- Closes the lower rear end of an indoor mobile robot between a corner cover and a laser scanner. It gets kicked, and is changed with everything above it in place.
- Datum: middle of the rear wall, at floor level; x runs toward the scanner, "out" is away from the wall.
- Neighbours along x: the corner cover begins at -218, the scanner's head at 187 and its guard at 190. The corner cover's tongue lies on the ledge as far as x = -164 and 22 mm out.
- The frame's ledge reaches 36 mm out, its top 175 mm high. Above its edge a light diffuser, which stays in place, comes down to 179 mm.
- M4 threads that open downward, 29.5 mm out: x = -190, 148 mm high; x = ±55, 53.5 mm high.
- Four sensor capsules, 16 mm in diameter, 161 mm high at x = ±118.5 and ±143.5, reach 45.5 mm out.
- Casters swing at x = ±203, with tyres up to 125 mm high; ground clearance is 50 mm.
- Load: 200 N on the lower edge.
- 600 a year.

This cover will be replaced often, so it should be cheap and come off outward. At 600 a year I vacuum form it from ABS, 3 mm thick, on a simple tool instead of paying for an injection mould. The sides lean by 1.1° to leave the tool.

It is a shallow tray, 22 mm deep, that slides on like a drawer: its top edge passes between the ledge and the diffuser and its bottom edge under the threads, each with 0.5 mm of play at the rim. The lean leaves 0.25 mm of that at the ledge's edge. Three M4 screws from below hold it, through 5.5 mm holes. The one at x = -190 needs that play, because formed sheet varies.

A band from 144.5 to 178.5 mm high runs the full 402 mm and passes above the tyres. Only the middle, 206 mm wide, comes down to 50 mm, between the casters. The two screws there take the kick close to the lower edge. Button heads, 2.2 mm high, would hang under it and leave only 48 mm of the 50 mm ground clearance, so these two are countersunk M4 screws, whose heads sit within the sheet, 50.2 mm over the ground. Such heads centre themselves and have no play, so their holes are drilled and sunk in one jig after forming, 110 mm apart. They go in first, and the third screw, with a button head, takes up what the sheet varies. Drawn up hard, a sunk head can split ABS: these two are tightened lightly, and a locking patch keeps them from working loose.

The capsules look out through 18 mm holes with 1 mm round them.

The part in build123d (millimetres):

```python
"""Rear cover."""

import functools
import math
from build123d import *

BOTH = (1, -1)
CLEAR = {3: 3.4, 4: 4.5, 5: 5.5, 6: 6.6, 8: 9, 10: 11}  # ISO 273 clearance holes
PLATE_T = 5
SKIN = 3
FLOOR_Z = 170
FLOOR_TOP = FLOOR_Z + PLATE_T
CLEARANCE = 50  # height of the lower edge over the ground
COVER_OUT, COVER_DEPTH, COVER_R, COVER_DRAFT, FORMING_PLAY = 45, 22, 8, 1.1, 0.5
SPACER_L = 22
BAND_TOP, BAND_BOTTOM = FLOOR_TOP + SKIN + FORMING_PLAY, FLOOR_Z - SPACER_L - SKIN - FORMING_PLAY
END_COVER = (-217, 185, 103, 70)
COVER_SCREW_OUT = 29.5
SUNK_D = 9.4  # countersink for M4 heads to ISO 10642, which are 8.96 across
END_SPACERS = (-190,)
REAR_STAYS = (-55, 55)
SONAR_X = 131
SONAR_Z = 161
SONAR_PITCH = 25
SONAR_HOLE_D = 18


def tan(degrees):
    return math.tan(math.radians(degrees))


def pierce(plane, points, diameter, reach=5):
    """Holes through whatever lies within reach of the plane."""
    with Locations(plane), Locations(*points):
        Cylinder(diameter / 2, 2 * reach, mode=Mode.SUBTRACT)


@functools.cache
def cover_body(sizes, inset, below=0, past=0):
    """A lower cover's outer body, or its room: face at z = 0, y the height over the ground."""
    start, end, apron, arch = sizes
    start, end, edge = start - past, end + past, inset - below * tan(COVER_DRAFT)
    with BuildPart() as body:
        with BuildSketch(Plane.XY.offset(-COVER_DEPTH - below)) as outline:
            Polygon((start, BAND_TOP - edge), (start, BAND_BOTTOM + edge), (edge - apron, BAND_BOTTOM + edge), (edge - apron, CLEARANCE + edge),
                    (apron - edge, CLEARANCE + edge), (apron - edge, BAND_BOTTOM + edge), (end, BAND_BOTTOM + edge), (end, BAND_TOP - edge), align=None)
            fillet(outline.vertices().group_by(Axis.Y)[1].sort_by(Axis.X)[1:3], arch + edge)
            fillet(outline.vertices().group_by(Axis.Y)[0], COVER_R + 2 - edge)
        extrude(amount=COVER_DEPTH + below - inset)
        draft(body.faces().filter_by(Plane.XY, reverse=True).sort_by(Axis.X)[1:-1], Plane.XY.offset(-COVER_DEPTH - below), COVER_DRAFT)
        fillet(body.faces().sort_by(Axis.Z)[-1].edges().sort_by(Axis.X)[1:-1], COVER_R - inset)
    return body.part


def cover_skin(sizes, spacers, stays=()):
    with BuildPart() as cover:
        add(cover_body(sizes, 0, 0, 10))
        add(cover_body(sizes, SKIN, 5, 20), mode=Mode.SUBTRACT)
        split(bisect_by=Plane.YZ.offset(sizes[0]), keep=Keep.TOP)
        split(bisect_by=Plane.YZ.offset(sizes[1]), keep=Keep.BOTTOM)
        for height, row in ((BAND_BOTTOM, spacers), (CLEARANCE, stays)):
            if row:
                pierce(Plane.XZ.offset(-height), [(x, COVER_SCREW_OUT - COVER_OUT) for x in row], CLEAR[5])
    return cover.part


SONAR_HOLES = [(s * SONAR_X + t * SONAR_PITCH / 2, SONAR_Z) for s in BOTH for t in BOTH]

with BuildPart() as cover:
    add(cover_skin(END_COVER, END_SPACERS, REAR_STAYS))
    with Locations(Plane.XZ.offset(-CLEARANCE)), Locations(*[(x, COVER_SCREW_OUT - COVER_OUT) for x in REAR_STAYS]):  # no head hangs under the edge
        Cone(0, SUNK_D / 2, SUNK_D / 2, align=(Align.CENTER, Align.CENTER, Align.MAX), mode=Mode.SUBTRACT)
    pierce(Plane.XY, SONAR_HOLES, SONAR_HOLE_D)

result = cover.part
```
